Design the part that carries both rear rotors of a toy quadcopter and is swung by hand from level to upright, 90 degrees, to push the craft along on land or water. Take the middle of the tilt axis as datum. The motors, 7 x 20 mm, stand 36 mm to each side and 16 mm behind it, with front faces 5.2 mm below; their 51 mm propellers need guarding and lift 0.25 N each. Bearings for a 5.4 mm journal lie 3.45 to 5.65 mm either side of the middle. A flat plunger 4.6 mm behind the axis presses forward with 14 N and can retreat 1.8 mm, at 5 N/mm. Ledges 8 mm below the axis, 18 to 22 mm behind it and 5.6 to 8.6 mm either side of the middle take the level position; a rib directly below the axis, its top 4.4 mm down and its front face in line with the axis, takes the upright one. Each motor has two 0.6 mm leads. Crashes are normal, and 100,000 are needed yearly.

Both rings, their motor cups and the axle are a single PP moulding, so the rotors always tilt together and nothing has to be joined at the most loaded place.

A lobe on the axle, with a 1.3 mm nose on a 4.7 mm arm, points 45 degrees down when level and 45 degrees up when upright. The plunger then acts 3.3 mm off centre and holds with 14 x 3.3 = 46 mN m, against 0.49 N x 16 mm = 8 mN m of thrust. Half way it backs off 1.4 mm, within its travel. A lug at the front of the axle swings down to meet the rib.

A knock on the far rim works on a 46 mm lever, so the ring is thickened next to the axle and tapers out from there. The inboard spoke is 4.6 x 3.8 mm, widens to 9 mm at the ring and has a groove for the leads. The axle grows from 5.4 to 7.2 mm outside its bearings. The gate sits on a pad at its middle, so both guards fill alike.

CAD program (CadQuery, mm):

```python
"""Rear guards. Both rear guards on their axle, so that they tilt as one.

Drawn level, with +x to port, +y to the rear and +z up; the middle of the tilt axis lies at (0, 20, 35.4)."""

import math
import cadquery as cq

DRAFT = 1
ROTOR = 36  # rotor axes from both centre planes
GUARD_R, GUARD_TOP, GUARD_FOOT = 30, 36, 29
LIP_Z, THROAT_R, THROAT_Z = 35.4, 27.3, 31
GUARD = [(27.4, GUARD_FOOT), (THROAT_R, THROAT_Z), (27.4, 33.4, 5), (29.1, GUARD_TOP, 0.5), (29.9, GUARD_TOP, 0.4), (GUARD_R, LIP_Z), (28.3, 32.9, 4), (28.2, GUARD_FOOT)]
SPOKE_ARC = [(3.6, 24.5), (17, 26.3), (THROAT_R, THROAT_Z)]  # centre line, from the cup up to the ring
REAR_SPOKE = 90
SPOKE_W = 2.2
SPOKE_H = 3
REAR_ARM = (4.6, 3.8)
GROOVE_W, GROOVE_DEPTH = 1.2, 1.35  # grips the two leads
CUP_TOP, CUP_FOOT, CUP_MOUTH, CUP_WAIST = 31.1, 17.5, 2, SPOKE_ARC[0][1]
CUP = [(4.48, CUP_FOOT), (4.55, 21.5), (4.75, 22.3), (4.8, CUP_WAIST), (4.65, CUP_TOP, 1.4)]
LUG_W, LUG_R, LUG_Z, LUG_SLOT = 3.4, 6, (22.6, 29.4), 1.5
CUP_SLOT_W, CUP_SLOT_TOP = 2, 21
LIP_TAB, LIP_TAB_SECTOR = [(29.2, LIP_Z), (GUARD_R, LIP_Z), (29.95, 36.6, 0.2), (29.25, 36.6, 0.2)], (171.5, 11)  # on the lip of each rear ring: start, angle
MOTOR_D = 7
MOTOR_Z = 30.2  # the can's front face
CUP_GRIP = MOTOR_D - 0.1
CUP_BORE, CUP_RIB, CUP_LAND = MOTOR_D + 0.38, 14, 5  # a drafted bore with three crush ribs, each so many degrees wide and straight over its land
BODY_FOOT = 26
PORT_W = 1.5
TILT_Y, TILT_Z, TILT = 20, LIP_Z, 90
AXLE_D = 5.4
AXLE_END = 18
AXLE_HUB, AXLE_FLARE = 7.2, (6.4, 8.6)  # it flares toward each ring: diameter, x from and to
GATE_PAD = 3  # on top of its middle, so that both guards fill alike
STOP_W = 6.5
STOP_R = 6.6
STOP_TIP = 1.6
KNUCKLE_FOOT = 27.4
KNUCKLE = [(25.45, KNUCKLE_FOOT, 0.6), (29.8, KNUCKLE_FOOT), (29.93, 35.5), (29.4, 35.7), (27.5, 33.1), (25.45, 31.7, 1)]  # stiffens the ring from its ledge to the axle
KNUCKLE_END = [(27.5, 29.1, 0.1), (28.1, 29.1), (28.2, 32.4), (28, 32.6), (27.7, 32.4), (27.45, 31.6, 0.2)]
GUSSET_R, GUSSET_W = 16, 9  # the inboard spoke widens from this radius into the knuckle
KNUCKLE_SECTOR, KNUCKLE_RUN = (170, 52), 14  # start, angle; it runs out into the ring over so many degrees at each end
REAR_PORT_Z, LEAD_WAY_SECTOR, LEAD_WAY = 29, (178, 30), (29, 31.9)  # the leads pass under it, and lie in a rebate on its outside: r, z
LOBE_W, LOBE_ARM, LOBE_R = 4.4, 4.7, 1.3
UPRIGHT = (0, 0, 0), (0, 0, 1)  # the rotor's axis, about which each guard is drawn


def outline(corners, plane="XY", origin=(0, 0, 0)):
    """A closed wire on the plane through corners (u, v) or (u, v, radius)."""
    points, runs = [cq.Vector(*c[:2]) for c in corners], []
    for k, (corner, p) in enumerate(zip(corners, points)):
        back, ahead = (points[k - 1] - p).normalized(), (points[(k + 1) % len(points)] - p).normalized()
        radius, half = sum(corner[2:]), back.getAngle(ahead) / 2
        leg, rise = radius / math.tan(half), radius / math.sin(half) - radius
        runs.append([p + back * leg, p + (back + ahead).normalized() * rise, p + ahead * leg] if radius else [p])
    wire = cq.Workplane(plane, origin=origin).moveTo(runs[0][0].x, runs[0][0].y)
    for run, following in zip(runs, runs[1:] + runs[:1]):
        if len(run) == 3:
            wire = wire.threePointArc(run[1], run[2])
        wire = wire.lineTo(following[0].x, following[0].y)
    return wire.close()


def inset(corners, by):
    """The same corners with every side moved to its left: inward, if they run anticlockwise."""
    points, moved = [cq.Vector(*c[:2]) for c in corners], []
    for k, (corner, p) in enumerate(zip(corners, points)):
        a, b = (p - points[k - 1]).normalized(), (points[(k + 1) % len(points)] - p).normalized()
        q = p + cq.Vector(-a.y - b.y, a.x + b.x) * (by / (1 + a.dot(b)))
        moved.append((q.x, q.y, *[max(r - math.copysign(1, a.cross(b).z) * by, 0.2) for r in corner[2:]]))
    return moved


def lean(height, degrees=DRAFT):
    """How far a drafted face leans over that height."""
    return abs(height) * math.tan(math.radians(degrees))


def stacked(*layers):
    """A solid through plan outlines, each (z, corners)."""
    return cq.Workplane(obj=cq.Solid.makeLoft([outline(corners, "XY", (0, 0, z)).val() for z, corners in layers], True))


def drafted(corners, z0, z1, degrees=DRAFT):
    """A plan outline at z0, carried up or down to z1 and narrowing by its draft; a negative draft widens it."""
    return stacked((z0, corners), (z1, inset(corners, lean(z1 - z0, degrees))))


def box(x0, x1, y0, y1):
    return [(x0, y0), (x1, y0), (x1, y1), (x0, y1)]


def turned(corners, start=0, angle=360):
    """An outline (r, z), revolved about the upright."""
    return outline(corners, "XZ").revolve(angle, (0, 0), (0, 1)).rotate(*UPRIGHT, start)


def post(d, z0, z1, degrees=DRAFT):
    """A round boss or core pin, d across at z0 and narrowing toward z1."""
    return turned([(0, z0), (d / 2, z0), (d / 2 - lean(z1 - z0, degrees), z1), (0, z1)])


spoke_arc = cq.Edge.makeThreePointArc(*[cq.Vector(r, 0, z) for r, z in SPOKE_ARC])
spoke_plane = cq.Plane(spoke_arc.startPoint(), (0, 1, 0), spoke_arc.tangentAt(0))


def along_spoke(section, angle, inner, outer):
    """A section (across, up) on the spoke plane, carried along the spokes' arc between two radii."""
    radius = spoke_arc.radius()
    bar = section.revolve(1.1 * math.degrees(spoke_arc.Length() / radius), (0, radius), (-1, radius))
    return bar.intersect(turned(box(inner, outer, 0, GUARD_TOP), 180)).rotate(*UPRIGHT, angle)


# A port guard about its rotor's axis: ring, three spokes, and the motor cup with a lug between each two
spoke_angles = (180, REAR_SPOKE, REAR_SPOKE - 120)
lug_angles = (REAR_SPOKE - 60, REAR_SPOKE / 2 + 90, REAR_SPOKE / 2 + 210)
unit = turned(GUARD, 215).union(turned([(0, CUP_FOOT), *CUP, (0, CUP_TOP)], REAR_SPOKE + 25))
for angle, (w, h) in zip(spoke_angles, (REAR_ARM, (SPOKE_W, SPOKE_H), (SPOKE_W, SPOKE_H))):
    section = cq.Workplane(spoke_plane).ellipse(w / 2, h / 2)
    unit = unit.union(along_spoke(section, angle, MOTOR_D / 2 + 0.6, THROAT_R + 0.5))

corners = [(3, -LUG_W / 2), (LUG_R, -LUG_W / 2, 0.5), (LUG_R, LUG_W / 2, 0.5), (3, LUG_W / 2)]
lug = stacked((LUG_Z[0], inset(corners, 0.15)), (CUP_WAIST, corners), (LUG_Z[1], inset(corners, 0.3)))
lug_slot = drafted(box(CUP[3][0] + 0.05, 8, -LUG_SLOT / 2, LUG_SLOT / 2), CUP_TOP, CUP_WAIST + 0.8)
cup_slot = drafted(box(2, 6, -CUP_SLOT_W / 2, CUP_SLOT_W / 2), CUP_FOOT - 1, CUP_SLOT_TOP)
for angle in lug_angles:
    unit = (
        unit.union(lug.rotate(*UPRIGHT, angle))
        .cut(lug_slot.rotate(*UPRIGHT, angle))
        .cut(cup_slot.rotate(*UPRIGHT, angle))
    )

unit = unit.cut(post(CUP_BORE, CUP_FOOT, MOTOR_Z, 0.6))
unit = unit.cut(cq.Workplane("XY", origin=(0, 0, MOTOR_Z)).circle(CUP_MOUTH).extrude(CUP_TOP - MOTOR_Z))
rib = [(CUP_BORE / 2 + 0.05, CUP_FOOT), (CUP_BORE / 2 + 0.05, MOTOR_Z), (CUP_GRIP / 2, MOTOR_Z), (CUP_GRIP / 2, MOTOR_Z - CUP_LAND), (MOTOR_D / 2 + 0.02, CUP_FOOT + 1)]
for angle in spoke_angles:
    unit = unit.union(turned(rib, angle - CUP_RIB / 2, CUP_RIB))

# The thick part of the ring, which tapers into the thin one at both ends, and the spoke's gusset
start, sector = KNUCKLE_SECTOR
knuckle = turned(KNUCKLE, start, sector)
for at, run in ((start, -KNUCKLE_RUN), (start + sector, KNUCKLE_RUN)):
    thick = outline(KNUCKLE, "XZ").rotate(*UPRIGHT, at).val()
    thin = outline(KNUCKLE_END, "XZ").rotate(*UPRIGHT, at + run).val()
    knuckle = knuckle.union(cq.Workplane(obj=cq.Solid.makeLoft([thick, thin], True)))
web = along_spoke(cq.Workplane(spoke_plane).ellipse(0.6 * GUSSET_W, REAR_ARM[1] / 2 - 0.1), 0, GUSSET_R, THROAT_R)
web = web.intersect(
    outline([(GUSSET_R + 0.5, -0.8), (THROAT_R, -GUSSET_W / 2), (THROAT_R, GUSSET_W / 2), (GUSSET_R + 0.5, 0.8)]).extrude(GUARD_TOP)
)
knuckle = knuckle.union(web.rotate(*UPRIGHT, 180))

# The rebate for the leads on the outside of the ring, their notch into it, and their groove under the inboard spoke
r, z = LEAD_WAY
rebate = turned([(r - 0.1, BODY_FOOT), (GUARD_R + 1, BODY_FOOT), (GUARD_R + 1, z), (r + 0.05, z, 0.4)], *LEAD_WAY_SECTOR)
ring_port = drafted(box(THROAT_R - 0.6, r + 0.4, -PORT_W / 2, PORT_W / 2), BODY_FOOT - 2, REAR_PORT_Z).rotate(*UPRIGHT, 180)
groove_roof = REAR_ARM[1] / 2 - GROOVE_DEPTH  # how far it lies under the centre line
groove = along_spoke(outline(box(-GROOVE_W / 2, GROOVE_W / 2, -5, -groove_roof), spoke_plane), 180, CUP[3][0] + 0.1, THROAT_R + 0.6)
groove = groove.intersect(cq.Workplane("XY").circle(GUARD_R).extrude(REAR_PORT_Z))

guard = (
    unit.union(knuckle)
    .cut(rebate)
    .cut(ring_port)
    .cut(groove)
    .union(turned(LIP_TAB, *LIP_TAB_SECTOR))
    .translate((ROTOR, ROTOR, 0))
)

# The axle, trimmed to the inside of both rings
half = [(AXLE_END, 0), (AXLE_END, AXLE_HUB / 2), (AXLE_FLARE[1], AXLE_HUB / 2), (AXLE_FLARE[0], AXLE_D / 2)]
throat = turned([(0, GUARD_FOOT), (27.6, GUARD_FOOT), (27.8, 33.3), (29.2, 35.6), (31.6, 40), (0, 40)]).translate((ROTOR, ROTOR, 0))
axle = (
    cq.Workplane("XY", origin=(0, TILT_Y, TILT_Z))
    .polyline([*half, *[(-x, y) for x, y in reversed(half)]])
    .close()
    .revolve(360, (0, 0), (1, 0))
    .cut(throat)
    .cut(throat.mirror("YZ"))
)

root = AXLE_D / 2 - 0.1
square = math.acos((root - LOBE_R) / LOBE_ARM)  # the flanks are tangent to the nose
flanks = [(u + r * math.cos(square), r * math.sin(square)) for u, r in ((LOBE_ARM, LOBE_R), (0, root))]
lobe = (
    cq.Workplane("YZ", origin=(-LOBE_W, TILT_Y, TILT_Z))
    .transformed(rotate=(0, 0, -TILT / 2))
    .moveTo(*flanks[0])
    .lineTo(*flanks[1])
    .lineTo(flanks[1][0], -flanks[1][1])
    .lineTo(flanks[0][0], -flanks[0][1])
    .threePointArc((LOBE_ARM + LOBE_R, 0), flanks[0])
    .close()
    .extrude(2 * LOBE_W)
    .intersect(drafted(box(-LOBE_W / 2, LOBE_W / 2, 0, ROTOR), TILT_Z + 1, BODY_FOOT))
)
stop = outline(
    [(TILT_Y - STOP_R, TILT_Z), (TILT_Y, TILT_Z), (TILT_Y, TILT_Z + AXLE_D / 2 - 0.1), (TILT_Y - STOP_R + 0.1, TILT_Z + STOP_TIP, 0.5)],
    "YZ",
    (-STOP_W / 2, 0, 0),
).extrude(STOP_W)
gate_pad = post(GATE_PAD, TILT_Z, TILT_Z + AXLE_HUB / 2).translate((0, TILT_Y, 0))
axle = axle.union(lobe).union(stop).union(gate_pad)

result = axle.union(guard).union(guard.mirror("YZ"))
```
